- Carries one row of magnets on a servo motor's rotor and closes their magnetic circuit.
- Three sit end to end over 76.2 mm; 24,000 a year.
- Datum: the axis and the sleeve's middle.
- Shaft: 28.03 mm, with two keys opposite each other, 5 mm wide, tops at 16 mm radius. The keys run through the middle sleeve and part of both others.
- Magnets: eight a row, inner radius 22, 37° of arc, 3.5 thick, 25.2 long, glued. A band outside them holds them against centrifugal force.
- To cancel cogging, the first row is turned 5° one way from the middle row and the last row 5° the other way.
- Each row passes on up to 6.8 Nm; 4,000 rpm; about 135 °C.

The section is the same from end to end and has to carry flux, which suits soft-magnetic iron powder, pressed and sintered. Ribs and keyways then come from the die for nothing; only the bore is ground, to 28 mm for a shrink fit.

Eight ribs, 2.9 mm wide and 1.2 mm high, stand between the magnets. The gap there is 8° at 22 mm radius, or 3.07 mm, so they set the pitch and take the torque that the glue would otherwise carry alone.

Three sleeves with different keyways would need three dies. Instead each has two pairs of keyways, 95° apart. The middle sleeve uses one pair, the first uses the other, and the last is the same sleeve turned over, which puts its row 5° the other way.

The keyways are 5.1 mm wide and reach 16.3 mm radius, clear of the keys' tops, with 5.7 mm of iron left outside them.

The part in CadQuery (millimetres):

```python
"""Rotor sleeve."""

import cadquery as cq

LEAD_IN = 0.5
STACK_L = 76.2
SLEEVE_SEAT_D = 28
POLES = 8
ROWS = 3
SKEW = 5
SLEEVE_D, SLEEVE_L, SLEEVE_KEYWAY_W, SLEEVE_KEYWAY_TO = 44, STACK_L / ROWS, 5.1, 16.3  # one sleeve a row
SLEEVE_RIB_W, SLEEVE_RIB_H = 2.9, 1.2  # between the magnets


def sleeve_blank():
    """Eight seats between ribs, which hold the magnets at their pitch and take their torque."""
    ribs = (
        cq.Workplane("XY")
        .polarArray(SLEEVE_D / 2, 180 / POLES, 360, POLES)
        .rect(2 * SLEEVE_RIB_H, SLEEVE_RIB_W)
        .extrude(SLEEVE_L / 2, both=True)
        .edges("|Z")
        .fillet(0.5)
    )
    return cq.Workplane("XY").circle(SLEEVE_D / 2).extrude(SLEEVE_L / 2, both=True).union(ribs)


def sleeve_keyways():
    """One pair lies under poles, for the middle row; the other is off by the skew, and the last sleeve is turned over."""
    pair = (
        cq.Workplane("XY")
        .box(2 * SLEEVE_KEYWAY_TO, SLEEVE_KEYWAY_W, 2 * SLEEVE_L)
        .edges("|Z")
        .fillet(0.3)
    )
    return pair.union(pair.rotate((0, 0, 0), (0, 0, 1), 90 + SKEW))


def eased_bore(length):
    """The seat on the shaft, with a lead-in at each end."""
    r, z = SLEEVE_SEAT_D / 2, length / 2
    return (
        cq.Workplane("XZ")
        .polyline([(0, z), (r + LEAD_IN, z), (r, z - LEAD_IN), (r, LEAD_IN - z), (r + LEAD_IN, -z), (0, -z)])
        .close()
        .revolve(360, (0, 0, 0), (0, 1, 0))
    )


result = sleeve_blank().cut(eased_bore(SLEEVE_L)).cut(sleeve_keyways())
```
